Under the tail of a robotic bird, a steel collecting tube must stay put while she moves and come out with one hand's pull of about 10 N, without tools. This part holds it.

Datum: centre of the tube's open mouth, z up along the tube, in mm.
- Tube: 12 outside, 44 long. At least 20 must show for the fingers.
- A soft liner's flange, 1 thick and 11.2 across, lies on the tube's inner end and must be backed.
- The tail's underside crosses the tube at z 33, nearly square to it and gently curved. It is a painted nylon shell with a hole of 18.4 there. The flat area round the hole is about 55 × 35.
- Inside the tail there is room up to z 60.

Sand, sun to 70 °C, frequent wiping. Ten a year.

A squeezed rubber ring gives a steady pull and has no catch to fill with sand, so the barrel carries a groove for a 12 × 2 O-ring, 15.4 mm across and 2.7 wide. That leaves 1.7 mm for a 2 mm cord, a squeeze of 15 %. The 10 N is an estimate to be tested.

The barrel is 18 mm outside and starts at z 25, so 25 mm of tube show. Its 12.3 mm bore ends at z 45, where a floor backs the liner's flange. A 3 mm hole in the floor lets air out as the tube goes in, and a 0.6 mm chamfer guides it.

Round the barrel a saddle of 49 × 26 mm copies the tail's curve and is glued on. About 900 mm² of glue carries 10 N, or 0.01 MPa. Printed solid in ASA on the end of the barrel, the bore comes out round, and it bears the heat.

The model, in CadQuery:

```python
"""Tube socket: a saddle under the tail, and the barrel that takes the tube.

The origin is the axis on which the bird pitches, with x toward her head. The brief's datum, the tube's mouth, lies at TUBE_AT, and its z leans 12 degrees backward.
"""

import math
import cadquery as cq

PLAY = 0.3  # of the tube in its bore, on the diameter
RIM_Z = 52
TUBE_AT, TUBE_LEAN, TUBE_D = (-150, 0, 1), 12, 12  # the mouth
TUBE_L = 44
TUBE_SHOWS = 25
SOCKET_D = 18
LINER_FLANGE = 1
SADDLE_X, SADDLE_W = (-180, -131), 26
O_RING_Z = 31
O_GROOVE_D = 15.4
O_GROOVE_W = 2.7


def upright(rows):
    """Sections square to x, given as (x, bottom, top, ...)."""
    return tuple((x, low, x, high, *rest) for x, low, high, *rest in rows)


MANTLE = upright([
    (-257, 27, 30, 9, 2.2, 2.2, 0.45), (-252, 25, 32, 14, 2.4, 2.2, 0.4), (-240, 24, 37, 19, 2.8, 2.1, 0.33), (-215, 26, 48, 24, 3.2, 2.1, 0.27),
    (-187, 29, 59, 28, 3.4, 2.1, 0.25), (-160, 33, 71, 32, 3.4, 2.1, 0.25), (-132, 39, 82, 36, 3.4, 2.1, 0.25), (-106, 45, 90, 40, 3.4, 2.1, 0.25),
    (-80, 46, 98, 45, 3.6, 2.1, 0.24), (-50, 44, 111, 51, 3.8, 2.1, 0.23), (-20, 42, 124, 57, 4, 2.1, 0.22), (8, 39, 133, 61, 4, 2.1, 0.22),
    (35, 36, 138, 64, 4, 2.15, 0.23), (60, 34, 142, 65, 3.8, 2.2, 0.25), (90, 38, 144, 64, 3.4, 2.3, 0.28), (112, 43, 143, 61, 3.1, 2.4, 0.31),
    (127, 48, 139, 57, 2.9, 2.4, 0.35), (139, 54, 132, 51, 2.7, 2.4, 0.39), (148, 61, 121, 42, 2.6, 2.4, 0.42), (154, 70, 107, 30, 2.5, 2.4, 0.44),
    (158, 80, 94, 14, 2.4, 2.4, 0.46)])
BODY_STEP = 18


def running(gaps):
    """The distance run at each point, from the gaps between them."""
    run = [0]
    for gap in gaps:
        run.append(run[-1] + gap)
    return run


def last_before(run, s):
    """The index of the last point at or before the distance s."""
    return sum(r <= s for r in run) - 1


def faired(rows, step):
    """Sections at even steps, on curves that pass through the given ones and never overshoot them."""
    gaps = [math.dist(a[:5], b[:5]) for a, b in zip(rows, rows[1:])]
    run = running(gaps)
    rates = [[(v - u) / h for u, v in zip(a, b)] for a, b, h in zip(rows, rows[1:], gaps)]
    slopes = [rates[0], *([2 * p * q / (p + q) if p * q > 0 else 0 for p, q in zip(a, b)] for a, b in zip(rates, rates[1:])), rates[-1]]
    out, count = [], round(run[-1] / step)
    for i in range(count + 1):
        s = run[-1] * i / count
        k = min(last_before(run, s), len(gaps) - 1)
        t, h = (s - run[k]) / gaps[k], gaps[k]
        out.append([(1 + 2 * t) * (1 - t) ** 2 * a + t * (1 - t) ** 2 * h * p + t * t * (3 - 2 * t) * b + t * t * (t - 1) * h * q
                    for a, b, p, q in zip(rows[k], rows[k + 1], slopes[k], slopes[k + 1])])
    return out


def girth(row, turn):
    """The point of a section at an angle from its widest line on the left, over the back."""
    a, b = cq.Vector(row[0], 0, row[1]), cq.Vector(row[2], 0, row[3])
    mid, c, s = a + (b - a) * row[7], math.cos(math.radians(turn)), math.sin(math.radians(turn))
    power, pole = (2 / row[6], b) if s > 0 else (2 / row[5], a)
    return mid + (pole - mid) * round(abs(s), 12) ** power + cq.Vector(0, math.copysign(row[4] * round(abs(c), 12) ** power, c), 0)


def outline(row):
    edges, up = [], cq.Vector(row[2] - row[0], 0, row[3] - row[1]).normalized()
    for way in (1, -1):
        fine = [girth(row, way * k) for k in range(0, 181, 2)]
        run = running((b - a).Length for a, b in zip(fine, fine[1:]))
        points = [fine[0]]
        for k in range(1, 10):
            s = run[-1] * k / 10
            i = last_before(run, s)
            points.append(fine[i] + (fine[i + 1] - fine[i]) * ((s - run[i]) / (run[i + 1] - run[i])))
        points.append(fine[-1])
        edges.append(cq.Edge.makeSpline(points, tangents=[up * (w * run[-1] / 10) for w in (way, -way)], parameters=list(range(11)), scale=False))
    return cq.Wire.assembleEdges(edges)


def skin(rows, step):
    """The smooth solid through the sections."""
    return cq.Solid.makeLoft([outline(row) for row in faired(rows, step)])


def on_tube(body):
    """Moves a body from the tube's own frame to its place on the bird."""
    return body.rotate((0, 0, 0), (0, 1, 0), -TUBE_LEAN).translate(TUBE_AT)


(x0, x1), top = SADDLE_X, TUBE_L + LINER_FLANGE

footprint = (
    cq.Workplane("XY")
    .box(x1 - x0, SADDLE_W, RIM_Z, centered=(True, True, False))
    .edges("|Z")
    .fillet(SADDLE_W / 2 - 3)
    .translate(((x0 + x1) / 2, 0, 0))
)
saddle = (
    cq.Workplane("XZ")
    .polyline([(x0, 28.5), (-158, 26), (-146, 28), (x1, 33), (x1, 45), (x0, 38)])
    .close()
    .extrude(SADDLE_W / 2, both=True)
    .intersect(footprint)
    .cut(cq.Workplane(obj=skin(MANTLE, BODY_STEP)))
)

barrel = cq.Workplane("XY").workplane(offset=TUBE_SHOWS).circle(SOCKET_D / 2).extrude(top + 2 - TUBE_SHOWS)

# The bore, with a lead-in at its mouth, the O-ring's groove and a small hole through the end
bore_r, lead = (TUBE_D + PLAY) / 2, 0.6
groove_z0, groove_z1 = O_RING_Z - O_GROOVE_W / 2, O_RING_Z + O_GROOVE_W / 2
bore = (
    cq.Workplane("XZ")
    .polyline([
        (0, 0), (bore_r, 0),
        (bore_r, TUBE_SHOWS), (bore_r + lead, TUBE_SHOWS), (bore_r, TUBE_SHOWS + lead),
        (bore_r, groove_z0), (O_GROOVE_D / 2, groove_z0), (O_GROOVE_D / 2, groove_z1), (bore_r, groove_z1),
        (bore_r, top), (1.5, top), (1.5, top + 2), (0, top + 2),
    ])
    .close()
    .revolve(360, (0, 0, 0), (0, 1, 0))
)

result = saddle.union(on_tube(barrel)).cut(on_tube(bore))
```
